This part closes the rear of an oil-filled motor and joins it to the fixed hollow shaft that carries one end of a conveyor drum. Its datum is the face that meets the motor casing, 116 mm outside with a 110 mm mouth; four M5 screws on a 96 mm circle hold it there, in a tapped ring that lies in the mouth behind a snap ring; the snap ring starts 5 mm inward of the datum, and the spigot must stay short of it. Inward, the rotor's 6202 bearing (35 mm outside) lies from 26 to 37 mm, with a preload spring 0.9 mm high behind it. Outward, a shaft 25.04 mm across is pressed in, and a circlip on that shaft starts at 23.8 mm. Six leads must pass from the motor into the shaft's bore, and one of them earths this part. The shaft brings 17.8 N m of bending. The rotor's air gap is 0.25 mm, so centring matters. We need 600 a year.

One casting can hold both the bearing and the shaft, and grey iron takes the boss, disc and hub without waste at this quantity. Fillets of 3 mm join them.

The 109.94 mm spigot and 35 mm bearing seat face the same way and are turned in one chucking, because any error between them comes out of the 0.25 mm air gap. The seat is 11.9 mm deep, for bearing and spring.

The shaft is pressed in over 27 mm, from 5 mm inside the datum to 22 mm outside, just short of the circlip. Over that length the bending becomes a couple of about 17.8 / 0.018 = 990 N.

Between bearing and shaft a 20 mm chamber gives the leads room to turn. They enter it through a 10 mm side hole, countersunk to 13 mm so that its edge doesn't cut them. An M4 thread takes the earth screw.

The part in OpenSCAD (millimetres):

```openscad
// Motor flange.

$fn = 180;

MAIN_BORE = 25;
ROTOR_SEAT = 35;
ROTOR_SEAT_W = 11;
SPRING_FITTED = 0.9;
CENTRING = 0.06;
M5_CLEAR = 5.5;
DRIVE_BOSS_H = 11;
CASING_D = 116;
CASING_L = 157;
CASING_MOUTH = 110;
MOTOR_SCREWS = 4;
ROTOR_SPAN = 109;
BEARING_BOSS_D = 47;
MOTOR_SPIGOT_L = 4.5;
MOTOR_DISC_T = 6;
MOTOR_HUB_H = 22;
SHAFT_SEAT_Z = -5;
MOTOR_PCD = 96;
BOND_AT = [-28, 19];
LEAD_ROOM = 20;
LEAD_HOLE = 10;
LEAD_SINK = 13;
LEAD_Z = -14.5;
X_CASING = -52;
X_ROTOR = X_CASING + DRIVE_BOSS_H;
X_MOTOR = X_CASING + CASING_L;

mouth = X_ROTOR + ROTOR_SPAN - X_MOTOR;
floor_z = mouth + ROTOR_SEAT_W + SPRING_FITTED;
spigot = CASING_MOUTH - CENTRING;

EDGE = 1;          // chamfer on the outer edges
FINE_EDGE = 0.5;   // chamfer on the bores and the spigot
BOSS_FILLET = 3;
eps = 0.01;

function polar(r, angle) = [r * cos(angle), r * sin(angle)];

function arc(centre, r, from, to, steps = 24) =
    [for (k = [0 : steps]) centre + polar(r, from + (to - from) * k / steps)];

// Half section, x is the radius and y the height
module half_section() {
    boss = BEARING_BOSS_D / 2;
    polygon(concat(
        [
            [ROTOR_SEAT / 2, mouth + FINE_EDGE],
            [ROTOR_SEAT / 2 + FINE_EDGE, mouth],
            [boss - EDGE, mouth],
            [boss, mouth + EDGE]
        ],
        arc([boss + BOSS_FILLET, -MOTOR_SPIGOT_L - BOSS_FILLET], BOSS_FILLET, 180, 90),
        [
            [spigot / 2 - FINE_EDGE, -MOTOR_SPIGOT_L],
            [spigot / 2, -MOTOR_SPIGOT_L + FINE_EDGE],
            [spigot / 2, 0],
            [CASING_D / 2, 0],
            [CASING_D / 2, MOTOR_DISC_T - EDGE],
            [CASING_D / 2 - EDGE, MOTOR_DISC_T]
        ],
        arc([boss + BOSS_FILLET, MOTOR_DISC_T + BOSS_FILLET], BOSS_FILLET, 270, 180),
        [
            [boss, MOTOR_HUB_H - EDGE],
            [boss - EDGE, MOTOR_HUB_H],
            [MAIN_BORE / 2 + FINE_EDGE, MOTOR_HUB_H],
            [MAIN_BORE / 2, MOTOR_HUB_H - FINE_EDGE],
            [MAIN_BORE / 2, SHAFT_SEAT_Z],
            [LEAD_ROOM / 2, SHAFT_SEAT_Z],
            [LEAD_ROOM / 2, floor_z],
            [ROTOR_SEAT / 2, floor_z]
        ]
    ));
}

// Radial hole for the leads, with a 90 degree countersink
module lead_hole() {
    sink = (LEAD_SINK - LEAD_HOLE) / 2;
    translate([0, 0, LEAD_Z])
        rotate([-90, 0, 0]) {
            cylinder(d = LEAD_HOLE, h = BEARING_BOSS_D / 2 + eps);
            translate([0, 0, BEARING_BOSS_D / 2 - sink])
                cylinder(r1 = LEAD_HOLE / 2, r2 = LEAD_SINK / 2 + eps, h = sink + eps);
        }
}

module disc_hole(d) {
    translate([0, 0, -MOTOR_SPIGOT_L - 1])
        cylinder(d = d, h = MOTOR_SPIGOT_L + MOTOR_DISC_T + 2);
}

difference() {
    rotate_extrude() half_section();

    lead_hole();

    for (k = [0 : MOTOR_SCREWS - 1])
        rotate([0, 0, 45 + 360 * k / MOTOR_SCREWS])
            translate([MOTOR_PCD / 2, 0, 0])
                disc_hole(M5_CLEAR);

    translate(BOND_AT) disc_hole(4);  // M4
}
```
